The tyre gives a small indoor robot its grip on hard floors, carpet and 6.4 mm door sills. It goes on a plastic rim 66.4 mm in diameter, 6 mm wide and 3 mm deep radially, with plain sides and no flanges, and must run at 72 mm diameter. Each carries 3.3 N and is driven at up to 0.6 m/s. It has to be fitted and removed by hand, because it covers the way to the wheel's set screw. The yearly need is 400.

Since the rim has no flanges, the tyre has to hold itself sideways. Its section is a channel: a 6 mm groove takes the rim, and a lip 2.75 mm wide on each side reaches down to 58 mm diameter, past the rim's inner edge at about 60 mm.

Silicone suits this because the lips must stretch by 66.4 / 58, about 14%, to pass over the rim by hand. It is pressed in a two-plate mould and stripped off its core the same way.

The groove is moulded at 64.8 mm, so the tyre sits on the rim with 2.5% stretch and doesn't creep. At the running diameter of 72 mm that leaves 2.8 mm of tread over the rim. The tread is therefore moulded at 70.5 mm, which the rim then stretches to 72 mm. Moulded at 72 mm round the unstretched groove, it would have 3.6 mm of tread and grow to about 73.5 mm on the rim. The tread is 11.5 mm wide with 1.5 mm rounded shoulders, and a shallow ring on each side sets off the lip.

The part in build123d (millimetres):

```python
"""Tyre. Bore and tread are drawn as moulded, before they are stretched over the rim; the tread then runs at 72 mm"""

from build123d import *

TYRE_MOULD_D, TYRE_W, TYRE_LIP_D, TYRE_RING_D = 70.5, 11.5, 58, 62
RIM_D = 66.4
RIM_W = 6
TYRE_STRETCH = 1.6

with BuildPart() as tyre:
    with BuildSketch(Plane.XZ):
        with Locations(((TYRE_MOULD_D + TYRE_LIP_D) / 4, 0)):
            Rectangle((TYRE_MOULD_D - TYRE_LIP_D) / 2, TYRE_W)
        fillet(vertices().group_by(Axis.X)[-1], 1.5)
        fillet(vertices().group_by(Axis.X)[0], 1)
        Rectangle(RIM_D - TYRE_STRETCH, RIM_W, mode=Mode.SUBTRACT)
        with Locations((TYRE_RING_D / 2, 0)), GridLocations(0, TYRE_W + 0.8, 1, 2):  # a ring sets off each lip's bead
            Circle(0.8, mode=Mode.SUBTRACT)
    revolve(axis=Axis.Z)

result = tyre.part
```
